Design the horizontal tail for a rubber-powered toy aeroplane of 30 g, whose wing has 232 cm² of area and sits about 170 mm ahead. It lies flat under a wooden stick 6.4 mm wide that reaches 41 mm behind the tail's leading edge; a stretched rubber band pulls it up, with two strands running fore and aft beneath it, 3.6 mm either side of the centre line, and turning up round its front edge and round its rear edge 36.5 mm behind. On the ground the aeroplane rests on this piece's trailing edge, which drags over floors and grass, and 50,000 are wanted a year.

A flat sheet is enough, because the stick sets the angle and the band does the holding. It is 1 mm cedar, laser-cut with the grain along the span so that the lobes don't snap off at the root.

The span is 160 mm and the overall depth 43 mm. That gives about 55 cm², 24% of the wing, at a lever of 170 mm.

At the root the trailing edge steps forward to 36.5 mm and runs straight for 9 mm. Both band strands turn up within that width, and the lobes beside it keep them from wandering outward. The lobes reach 6.5 mm further back than this seat, so they touch the ground and the band stays clear of it. The outline is rounded, with no sharp corners to split off.

The model, in OpenSCAD:

```openscad
// Stabiliser.

$fn = 96;

SHEET = 1;  // wing and tail, sanded to within 0.04; in cedar this is as strong as 1/16 inch balsa
TAIL_CHORD = 36.5;
STAB_EDGE = [[0, 0], [-2.5, 40], [-8.5, 60], [-17.5, 75], [-27, 80], [-36, 74.5], [-41.5, 58], [-43, 37], [-41, 17], [-TAIL_CHORD, 4.5]];

// The edge is a cubic spline through STAB_EDGE, with chord length as its parameter.
last = len(STAB_EDGE) - 1;
chord = [for (i = [0 : last - 1]) norm(STAB_EDGE[i + 1] - STAB_EDGE[i])];
slope = [for (i = [0 : last - 1]) (STAB_EDGE[i + 1] - STAB_EDGE[i]) / chord[i]];
edge_length = chord * [for (c = chord) 1];

function size(v) = abs(v[0]) + abs(v[1]);

// direction, given the speed at u of the parabola through the first three points
function end_tangent(direction, u) =
    direction / size(direction)
    * size(slope[0] + (slope[1] - slope[0]) * (2 * u - chord[0]) / (chord[0] + chord[1]));

nose_tangent = end_tangent([0, 1], 0);
seat_tangent = end_tangent([0.4, -1], edge_length);

// Tangents that keep the curvature continuous: a tridiagonal system,
// swept forward by pivot, ratio and rest, then solved back from the seat.
function pivot(i) = 2 * (chord[i - 1] + chord[i]) - chord[i] * ratio(i - 1);
function ratio(i) = i == 0 ? 0 : chord[i - 1] / pivot(i);
function rest(i) =
    i == 0 ? nose_tangent
    : (3 * (chord[i] * slope[i - 1] + chord[i - 1] * slope[i]) - chord[i] * rest(i - 1)) / pivot(i);
function tangent(i) = i == last ? seat_tangent : rest(i) - ratio(i) * tangent(i + 1);

tangents = [for (i = [0 : last]) tangent(i)];

function spline_point(i, t) =
    STAB_EDGE[i] * (1 + 2 * t) * pow(1 - t, 2)
    + STAB_EDGE[i + 1] * t * t * (3 - 2 * t)
    + chord[i] * t * (1 - t) * (tangents[i] * (1 - t) - tangents[i + 1] * t);

module stabiliser_outline() {
    steps = $fn / 4;  // per span of the spline
    edge = [
        for (i = [0 : last - 1], k = [0 : steps - 1]) spline_point(i, k / steps),
        STAB_EDGE[last]
    ];
    // one smooth edge round the nose, one straight seat
    polygon(concat(
        edge,
        [for (i = [len(edge) - 1 : -1 : 1]) [edge[i][0], -edge[i][1]]]
    ));
}

module stabiliser() {
    linear_extrude(height = SHEET)
        stabiliser_outline();
}

stabiliser();
```
